A removable solder nozzle needs a plate at each end to keep the wave from spilling sideways and to hold its sheets together by welding. Take x along the boards' travel from the nozzle's centre line, and z up from the pot's rim. Upstream, a curved apron has its lip at x -31, z 60 and falls through x -57, z 50 to x -67, z 7. Downstream, a tray at z 52 ends in a weir at x 60, drawn up to z 62 and adjustable by 3 mm up or down, and a chute's upright sheet stands at x 92, also up to z 62. Boards pass at z 69 over the lip and z 81 over the chute. The nozzle drops over a fixed riser that carries an M5 screw at x 0, z 16 in each end face; these screws must set its height and clamp it. The solder, up to 300 °C, dissolves stainless steel. 240 a year.

Both ends are alike, so one flat plate serves for either. It is 2 mm titanium grade 2, laser-cut, and needs no folding.

The outline follows the sheets. It stands about 3 mm outside the apron's tail, which leaves a step for the weld, passes from 2 mm outside the apron's brow at x -57 to 1 mm inside it at x -48, and rises 3 to 4 mm above weir and chute as drawn, where solder could run off sideways. With the weir at its highest, z 65, the plate is only level with it and solder runs off at the ends. So the plate's upper corner at the chute must be raised from z 66 to z 70. This brings the edge at the weir to z 68, 3 mm above the highest setting, and leaves 11 mm under the board at the chute. As drawn, the top edge rises from z 62 near the lip to z 66 at x 92. It stays about 7 mm under the board at the lip and 15 at the chute.

The lower edge at z 7 carries an open slot for the screw. The mouth is 11.5 mm wide and narrows to 5.5, so the nozzle finds the loosened screws as it is lowered, even when they cannot be seen well. The slot ends at z 18.5, exactly the top of a 5 mm screw centred at z 16. The nozzle rests there at the right height, and tightening the screws clamps it.

The model, in build123d:

```python
"""Main cheek."""

from build123d import *

SHEET = 2
MAIN_TOP = 62
CLEAR = {3: 3.4, 4: 4.5, 5: 5.5, 6: 6.6, 8: 9}
CUT = Mode.SUBTRACT


def polygon(points):
    """A sketch through (x, y) or (x, y, corner radius)."""
    corners = [p[:2] for p in points]
    if sum(a[0] * b[1] - a[1] * b[0] for a, b in zip(corners, corners[1:] + corners[:1])) < 0:
        corners.reverse()
    with BuildSketch() as outline:
        Polygon(*corners, align=None)
        for x, y, r in (p for p in points if len(p) == 3):
            fillet(outline.vertices().sort_by_distance((x, y, 0))[0], r)
    return outline.sketch


def prism(plane, points, thickness, mode=Mode.ADD):
    extrude(plane * polygon(points), thickness, mode=mode)


NOZZLE_SCREW_Z = 16
CHUTE_X = 92
SKIRT = 7  # lower edge of the nozzle heads
outline = [(-70, SKIRT), (CHUTE_X, SKIRT), (CHUTE_X, MAIN_TOP + 4, 3), (-35, MAIN_TOP, 20), (-62, 50, 10)]

half, top = CLEAR[5] / 2, NOZZLE_SCREW_Z + 2.5
flank = [(half + 3, SKIRT), (half, SKIRT + 4), (half, top, 2)]
with BuildPart() as plate:
    prism(Plane.XZ.offset(-SHEET / 2), outline, SHEET)
    prism(Plane.XZ.offset(-SHEET / 2), flank + [(-x, *rest) for x, *rest in flank[::-1]], SHEET, CUT)

result = plate.part
```
